- Fixes both ends of an open toothed belt to the part that the belt draws. The robot has three such belts, which makes 600 clamps a year.
- Datum: the drawn part's flat face, on the belt's centreline.
- Belt: 6 mm wide, 2 mm pitch, back 0.64 mm thick, round teeth about 0.75 mm high. Its back lies on the face with the teeth outward, and its two ends meet under the clamp.
- To one side, the face reaches 13 mm from the centreline. To the other, a wall may stand 5 mm from it.
- The belt's returning run passes over the clamp, with its teeth 12 mm from the face.
- Pull: at most 66 N along the belt, if one belt takes the motor's whole 0.42 N m at 6.37 mm radius.
- The belt is drawn tight by hand before the clamp is closed.

With a wall 5 mm from the belt's centreline, there is room for screws on one side only. So the clamp has a heel that stands on the face beside the belt and a jaw that reaches over it. Two M3 screws, 14 mm apart, go through the heel. The jaw ends flush with the belt's far edge.

The jaw stands 0.60 mm above the heel's foot. The belt's back is 0.64 mm, so it is nipped by 0.04 mm when the heel seats, and the screws cannot crush it further.

Friction alone could creep, so the jaw has nine grooves at 2 mm pitch, 1.2 mm wide and 0.8 mm deep. Each belt end gets four, and the ninth lies at the joint. At 66 N the teeth carry 66 / (4 × 6 × 0.75) = 3.7 MPa.

The clamp measures 24 × 15 × 3.7 mm and is milled from aluminium 6061, then tumbled. The grooves run out at the jaw's free edge, where a small cutter can enter.

The model, in build123d:

```python
"""Belt clamp. Its heel stands on the carrier, and the grooves of its jaw take the belt's teeth."""

from build123d import *

CUT = Mode.SUBTRACT
CLEAR = {2.5: 2.9, 3: 3.4, 4: 4.5, 8: 9}
BELT_W = 6
BELT_T = 0.64
CLAMP_T, CLAMP_OFF, CLAMP_HOLES, TOOTH_W, TOOTH_DEEP = 3.04, 7.5, 14, 1.2, 1.4


def grid(dx, dy, z=0, nx=2, ny=2):
    return [Pos((i - (nx - 1) / 2) * dx, (j - (ny - 1) / 2) * dy, z) for j in range(ny) for i in range(nx)]


def on(frames, places):
    """Each of the places in each of the frames."""
    return [f * p for f in (frames if isinstance(frames, list) else [frames]) for p in places]


def lift(places, height):
    return on(places, [Pos(0, 0, height)])


def flip(places):
    return on(places, [Rot(180, 0, 0)])


CLAMP_TEETH = on(Pos(0, BELT_W / 2), grid(2, 0, 0, 9, 1))


def span(size):
    return -size / 2, size / 2


def block(xs, ys, zs, mode=Mode.ADD):
    with Locations((xs[0], ys[0], zs[0])):
        Box(xs[1] - xs[0], ys[1] - ys[0], zs[1] - zs[0], align=Align.MIN, mode=mode)


def drill(places, d, depth):
    with Locations(*places):
        Cylinder(d / 2, depth, align=(Align.CENTER, Align.CENTER, Align.MAX), mode=CUT)


def slot(places, length, width, depth, turn=0):
    with BuildSketch(*places) as outline:
        SlotOverall(length, width, rotation=turn)
    extrude(outline.sketch, -depth, mode=CUT)


def slab(w, l, r, zs, centre=(0, 0), mode=Mode.ADD):
    with BuildSketch(Pos(*centre, zs[0])) as outline:
        RectangleRounded(w, l, r)
    extrude(outline.sketch, zs[1] - zs[0], mode=mode)


def clamp_holes(clamps):
    return on(clamps, on(Pos(0, -CLAMP_OFF), grid(CLAMP_HOLES, 0, ny=1)))


with BuildPart() as part:
    slab(24, 15, 1.5, (0, CLAMP_T + BELT_T), (0, BELT_W / 2 - 7.5))
    block(span(24), (-BELT_W / 2 - 0.5, BELT_W), (0, BELT_T - 0.04), CUT)
    slot(flip(lift(CLAMP_TEETH, 0.5)), 2 * BELT_W + TOOTH_W - 0.4, TOOTH_W, TOOTH_DEEP - 0.5, 90)
    drill(flip(clamp_holes(Pos())), CLEAR[3], CLAMP_T + BELT_T)

result = part.part
```
